We need the top plate of a drone's hub, 500 a year. It closes a barrel-shaped lower plate, 245 mm long and 180 wide, and carries electronics on both faces.

Datum is the hub centre, y forward. Six arm hinges stand under it at 0, 60, 120, 180, 240 and 300 degrees from +x. Each takes four M3 screws, 10.6 mm either side of its radius line, at radii 57 and 77 mm for 0 and 180 degrees, and 95 and 115 mm for the rest. Four posts take M3 screws at (±17, ±115). Each hinge can push inward with 380 N.

A controller, 32 x 45 mm, is taped on at (0, -2), a power unit, 38 x 48 mm, at (0, 79), and a radio receiver underneath at (0, 70). Leads come up at (±35, 0) and (0, -90). Stay inside the arm pivots, at radius 100 mm on the x axis and 138 mm on the other four lines. Dry outdoor use.

The plate takes its load in its own plane, but the hinges squeeze it, so it must resist buckling as well as bearing. At 3 mm, 380 N over four M3 screws is 380 / (4 x 3 x 3) = 11 MPa of bearing, which phenolic laminate carries. Buckling sets the thickness. With a modulus of 7 GPa the plate's bending stiffness is 7000 x 3³ / (12 x 0.91) = 17300 N mm. Taken as a solid disc of 95 mm radius, out to the inner screws of the four farther hinges, it buckles when all six push with 800 N each if its edge can tilt, and with 2800 N each if its edge is clamped. The openings weaken it, but they take only a tenth of its area, and would have to halve its stiffness to bring the lower figure down to 380 N. A 1.5 mm plate would pass in bearing, at 21 MPa, but it is an eighth as stiff and buckles at 100 to 350 N, short of 380 N even without openings. The laminate also insulates under the electronics and lets the receiver hear through it, which aluminium sheet would not.

It is routed flat from sheet in one clamping, so every opening has rounded ends or corners. The outline repeats the lower plate's barrel, 245 x 180 mm, and ends 10 mm short of the side pivots. The 28 screw holes are 3.4 mm, which gives M3 screws room to find six separate hinges. Leads rise through two 20 mm holes at (±35, 0) and a 30 x 12 mm slot at (0, -90). There is also a slot between each hinge's screws, and there are rows of slots 3 and 4 mm wide.

The model, in build123d:

```python
"""Upper plate."""

import math
from build123d import *

M3_CLEAR = 3.4
HUB_L, HUB_W, HUB_GAP = 245, 180, 35
LOWER_T, UPPER_T = 3, 3  # at 1.5 the upper plate would buckle between the hinges
LOWER_Z = 336
DECK_Z = LOWER_Z + LOWER_T
PIVOT_Z = DECK_Z + HUB_GAP / 2
HUB_SHOULDER, HUB_CORNER, HUB_NOSE = (81, 95), (67, 114), 42
POST_X = 17
POST_Y = 115
ARM_COUNT = 6
SIDE_PIVOT, CORNER_PIVOT = 100, 138
CHEEK_T = 5
CHEEK_Y = 8.1
CHEEK_FEET = (-23, -43)
SIDES = (1, -1)
CORNERS = [(sx, sy) for sx in SIDES for sy in SIDES]


def flat(place):
    """A place seen from above, for a sketch."""
    x = place.x_axis.direction
    return Pos(place.position.X, place.position.Y) * Rot(0, 0, math.degrees(math.atan2(x.Y, x.X)))


AZIMUTHS = [360 / ARM_COUNT * k for k in range(ARM_COUNT)]
LONG_ARMS = (0, 3)
PIVOTS = [SIDE_PIVOT if k in LONG_ARMS else CORNER_PIVOT for k in range(ARM_COUNT)]
HINGES = [Rot(0, 0, a) * Pos(r, 0, PIVOT_Z) for a, r in zip(AZIMUTHS, PIVOTS)]
CHEEK_SCREWS = [(x, s * (CHEEK_Y + CHEEK_T / 2)) for s in SIDES for x in CHEEK_FEET]
FOOT_HOLES = [flat(hinge * Pos(x, y)) for hinge in HINGES for x, y in CHEEK_SCREWS]
POSTS = [(sx * POST_X, sy * POST_Y) for sx, sy in CORNERS]
WIRE_HOLE_D, WIRE_HOLE_X, GATE_HOLE_Y = 20, 35, 90


def hub_outline():
    """The barrel outline that both centre plates share."""
    with BuildSketch() as outline:
        with BuildLine():
            ThreePointArc((HUB_SHOULDER[0], -HUB_SHOULDER[1]), (HUB_W / 2, 0), HUB_SHOULDER)
            for s in SIDES:
                ThreePointArc((HUB_SHOULDER[0], s * HUB_SHOULDER[1]), (HUB_CORNER[0], s * HUB_CORNER[1]), (HUB_NOSE, s * HUB_L / 2))
                Line((HUB_NOSE, s * HUB_L / 2), (0, s * HUB_L / 2))
            Line((0, HUB_L / 2), (0, -HUB_L / 2))
        make_face()
        mirror(about=Plane.YZ)
    return outline.sketch


with BuildPart() as plate:
    with BuildSketch():
        add(hub_outline())
        with Locations(*[(s * WIRE_HOLE_X, 0) for s in SIDES]):
            Circle(WIRE_HOLE_D / 2, mode=Mode.SUBTRACT)
        with Locations(*[flat(hinge * Pos(-28, 0)) for k, hinge in enumerate(HINGES) if k not in LONG_ARMS]):
            SlotOverall(16, 12, mode=Mode.SUBTRACT)
        with Locations(*[flat(HINGES[k] * Pos(-29, 0)) for k in LONG_ARMS]):
            SlotOverall(20, 8, mode=Mode.SUBTRACT)
        with Locations(*[(sx * 33, sy * 109) for sx, sy in CORNERS], *[(s * 35, 34) for s in SIDES]):
            SlotOverall(20, 3, mode=Mode.SUBTRACT)
        with Locations(*[(sx * x, sy * 28) for sx, sy in CORNERS for x in (60, 68, 76)]):
            SlotOverall(16, 4, rotation=90, mode=Mode.SUBTRACT)
        with Locations(*[(s * x, -48) for s in SIDES for x in (38, 46)]):
            SlotOverall(58, 4, rotation=90, mode=Mode.SUBTRACT)
        with Locations((0, -GATE_HOLE_Y)):
            SlotOverall(30, 12, mode=Mode.SUBTRACT)
    extrude(amount=UPPER_T)
    with Locations(*FOOT_HOLES, *POSTS):
        Hole(M3_CLEAR / 2)

result = plate.part
```
